Dust and draughts must stay out of a sample drum while the operator can still see which places are filled. The lid lies loose on the drum, turns with it and is lifted off by hand.

Datum: the drum's axis and its flat top. The drum is 134 mm across, with 32 holes of 10.5 mm on a 120 mm circle. Its middle is raised by 0.8 mm out to a radius of 44.5 mm. A hub, 34.9 mm across, stands up through it to 4 mm; a key 4 mm wide projects from the hub to radius 19.7 mm over that height. The lid must stay below the hub's top and lift over it.

Up to 12 N may rest on the lid. Room up to 50 °C. 300 a year.

To close the holes, the lid must lie flat around them and nowhere else. So its underside is relieved 1.1 mm deep out to radius 53.5 mm, which clears the raised middle by 0.3 mm. The remaining flat rim covers all the holes, which reach from about 54.6 to 65.5 mm. If a load bends the middle down, it comes to rest on the raised part after those 0.3 mm.

I use cast acrylic sheet, 3 mm thick: it is clear, and it stays 1 mm below the hub's top. At 300 a year routing needs no tool of its own. Relief, bore and outline are cut with the underside up, and the cut faces are polished clear again.

The bore is 35.6 mm, which leaves over 0.3 mm a side around the hub. A notch 4.8 mm wide slips over the key, so the lid turns with the drum.

The model, in build123d:

```python
"""Lid."""

import math
from build123d import *

UP = (Align.CENTER, Align.CENTER, Align.MIN)
EDGE = 0.3  # broken edge and lead-in
HUB_D = 35
KEY_ANGLE = -142
KEY_W = 4
KEY_OUT = 19.7
KEYWAY_R = KEY_OUT + 0.5
LID_D, LID_T, LID_RELIEF_R, LID_RELIEF = 134, 3, 53.5, 1.1


def lid_bore():
    with BuildSketch() as sketch:
        Circle(HUB_D / 2 + EDGE)
        Rectangle(KEYWAY_R, KEY_W + 0.8, rotation=KEY_ANGLE, align=(Align.MIN, Align.CENTER))
        fillet(sketch.vertices().filter_by(lambda v: math.hypot(v.X, v.Y) > KEY_OUT), 1.05)
    return sketch.sketch


with BuildPart() as lid:
    Cylinder(LID_D / 2, LID_T, align=UP)
    chamfer(lid.edges().filter_by(GeomType.CIRCLE).sort_by(Axis.Z)[0], EDGE)
    Cylinder(LID_RELIEF_R, LID_RELIEF, align=UP, mode=Mode.SUBTRACT)  # only the rim lies on the drum
    extrude(lid_bore(), LID_T, mode=Mode.SUBTRACT)

result = lid.part
```
